Jet water for a dredging robot's front end has to pass along one side of the machine, inside its bumper rail.

- It carries about 50 l/min at 10 bar, from a claw coupling at the rear to a hose at the front. Both have G1/2 male threads 12 mm long.
- Measured from the middle of the rail, it passes through a steel guard plate at each end. The plates lean by 15 degrees, and at the pipe's height their outer faces are 317 mm out.
- Both plates hold it, and both fittings must be reachable from outside them.
- The space between box wall and rail is 40 mm wide.
- The robot may be dragged along walls, and the water may carry grit.
- 60 a year.

A hose here would chafe on the two guard plates, so I make the passage a rigid steel pipe and weld it into them. It is S235 tube, 28 mm outside and 19 mm inside, sawn to 656 mm. In the 40 mm space that leaves 12 mm.

At 50 l/min the water runs at 2.9 m/s. The ends take G1/2 threads directly, 15 mm deep for 12 mm fittings, so no sockets are welded on. Outside the 21 mm thread 3.5 mm of wall remains, which 10 bar loads to only 3 MPa.

The length puts each end 11 mm beyond its plate at mid-height. Because the plates lean, that is 7 mm at the bottom, still enough for a weld all round. The threads are cut after welding, so heat cannot distort them.

The model, in CadQuery:

```python
"""Water pipe."""

import cadquery as cq

G12 = 21
WATER_D = 28
WATER_BORE = 19
WATER_L = 656

pipe = (
    cq.Workplane("XY")
    .circle(WATER_D / 2)
    .circle(WATER_BORE / 2)
    .extrude(WATER_L / 2, both=True)
)
for side in (">Z", "<Z"):
    pipe = pipe.faces(side).workplane(origin=(0, 0, 0)).hole(G12, 15)

result = pipe
```
